- Carries one load roller in the tandem bogie of a pallet fork.
- The roller has two 20 mm bore ball bearings, 14 mm wide, with centres 28 mm to each side of the middle.
- Two bogie plates, 10 mm thick with 20 mm holes, stand with their centres 41 mm to each side. Their outer faces are 92 mm apart, and nothing may stand out beyond them.
- Each plate has a 4 mm hole down through its edge, at its centre, for a cross pin.
- Load 3.2 kN, or 6.4 kN for a moment if one roller takes it all.
- The axle doesn't turn. A worn roller must be changed without dismantling the bogie.
- 1,200 a year.

To let the roller out, the axle must slide out sideways. It is therefore a plain rod without head or shoulder, ground to 19.97 mm so that it slips through bearings and plates by hand.

It is 92 mm long, flush with the plates' outer faces, and has 0.5 mm lead-ins. A 4 mm hole crosses it at 41 mm on each side. Slotted pins through plate and axle keep it from turning or wandering.

Each bearing sits 13 mm from a plate's centre. Even with 6.4 kN on one roller, 3,200 × 13 / 785 mm³ = 53 MPa. The cross holes lie at the supports, where bending has died away.

42CrMo4, tempered as sold, needs no heat treatment afterwards. The rod is turned from both ends, drilled, then ground.

The model, in CadQuery:

```python
"""Roller axle. With its two spring pins driven out it slides out sideways, and frees a worn roller."""

import cadquery as cq

SIDES = (-1, 1)
LEAD = 0.5  # lead-in chamfer
ROLLER_W = 70
SHIM = 1
ROLLER_BEARING = (20, 47, 14)
TANDEM_T = 10
AXLE_PLAY = 0.03
AXLE_PIN = (4, 36)
TANDEM_Y = ROLLER_W / 2 + SHIM + TANDEM_T / 2

r, half = (ROLLER_BEARING[0] - AXLE_PLAY) / 2, TANDEM_Y + TANDEM_T / 2
axle = cq.Workplane("XY").cylinder(2 * half, r).edges("%CIRCLE").chamfer(LEAD)
pins = (
    cq.Workplane("XZ")
    .pushPoints([(0, s * TANDEM_Y) for s in SIDES])
    .circle(AXLE_PIN[0] / 2)
    .extrude(r + 1, both=True)
)

result = axle.cut(pins)
```
